A spring closes the two jaws of a small clip. It sits round their pivot pin, 1.9 mm thick, between ears 4.2 mm apart. Each jaw's floor passes 2.5 mm from the pin's axis, and the two floors spread towards the tail, each at 5.5° from the middle line; they are usable to 7.5 mm behind the axis. The jaws open by 19°. When shut, they must press with at least 2 N at 17.5 mm in front of the axis, although play in the clip lets the spring unwind by 1.4°. Fully open, the spring may ask at most 15 N of a thumb that presses 9 mm behind the axis. The clip lives outdoors in summer, and 100,000 are made yearly.

A torsion spring fits round the pin and pushes both tails apart. It needs 2 x 17.5 = 35 N mm when shut, and may reach 15 x 9 = 135 N mm when open.

I use 0.9 mm music wire in about 3.5 close coils of 3.9 mm mean diameter. With its two 7 mm legs, that gives 2.46 N mm per degree. Wound up 20° when fitted, it leaves 18.6 x 2.46 = 46 N mm, or 2.6 N at the teeth. Open, it gives 39 x 2.46 = 96 N mm, or about 11 N at the thumb.

The coil is 4.05 mm long, so it fits between the ears. Its 3 mm bore still leaves play round the pin as it tightens.

Stress is the tight spot: about 1,620 MPa inside the coil when open, up to 1,680 MPa with play, where I allow 1,750 MPa. So opening winds the coil tighter, and the wire is stress relieved after coiling. It is zinc plated against rust, then baked so that it doesn't turn brittle.

The model, in FreeCAD:

```python
"""Spring, drawn as it sits in the shut clip, its legs 13.5 degrees apart. Coil it with them 33.5 degrees apart: fitting winds it up by 20."""

import math

import FreeCAD as App
import Part
from FreeCAD import Vector

WEDGE = 5.5
SHEET = 0.4
PIVOT_H = 2.9
PIVOT_HOLE = 2
RIVET_PLAY = 0.1
RIVET_D = PIVOT_HOLE - RIVET_PLAY
WIRE, COIL_R, COIL_PITCH, COILS, LEG = 0.9, 1.95, 0.91, 3.5, 7  # close-wound music wire, 2.5 N mm a degree; 1680 of 1750 MPa inside the coil when open
COIL_SHIFT = COIL_R - (WIRE + RIVET_D) / 2  # the jaws' wedge draws the coil back until it bears on the rivet
COIL_ROOM = PIVOT_H - SHEET + COIL_SHIFT * math.sin(math.radians(WEDGE))
LEG_ANGLE = WEDGE + math.degrees(math.asin((COIL_ROOM - WIRE / 2 - COIL_R) / LEG))  # each leg's tip bears in its jaw
WINDING = COILS * 360 - 2 * LEG_ANGLE


def spring_path():
    """From the tip of the lower leg, round the rivet, to the tip of the upper leg; opening winds it tighter."""
    length = WINDING / 360 * COIL_PITCH
    c, s = math.cos(math.radians(LEG_ANGLE)), math.sin(math.radians(LEG_ANGLE))
    helix = Part.makeHelix(COIL_PITCH, length, COIL_R)
    helix.Placement = App.Placement(
        Vector(-COIL_SHIFT, length / 2, 0),
        App.Rotation(Vector(s, 0, -c), Vector(c, 0, s), Vector(0, -1, 0)),
    )
    coil = helix.Edges[0]
    lower, upper = (Vector(-LEG * c, 0, z) for z in (-LEG * s, LEG * s))
    start, end = (v.Point for v in coil.Vertexes)
    return Part.Wire(
        [Part.makeLine(start + lower, start), coil, Part.makeLine(end, end + upper)]
    )


path = spring_path()
leg = path.Edges[0]
tip = leg.valueAt(leg.FirstParameter)
section = Part.Wire(Part.Circle(tip, leg.tangentAt(leg.FirstParameter), WIRE / 2).toShape())
result = path.makePipeShell([section], True, False)
Part.show(result)
```
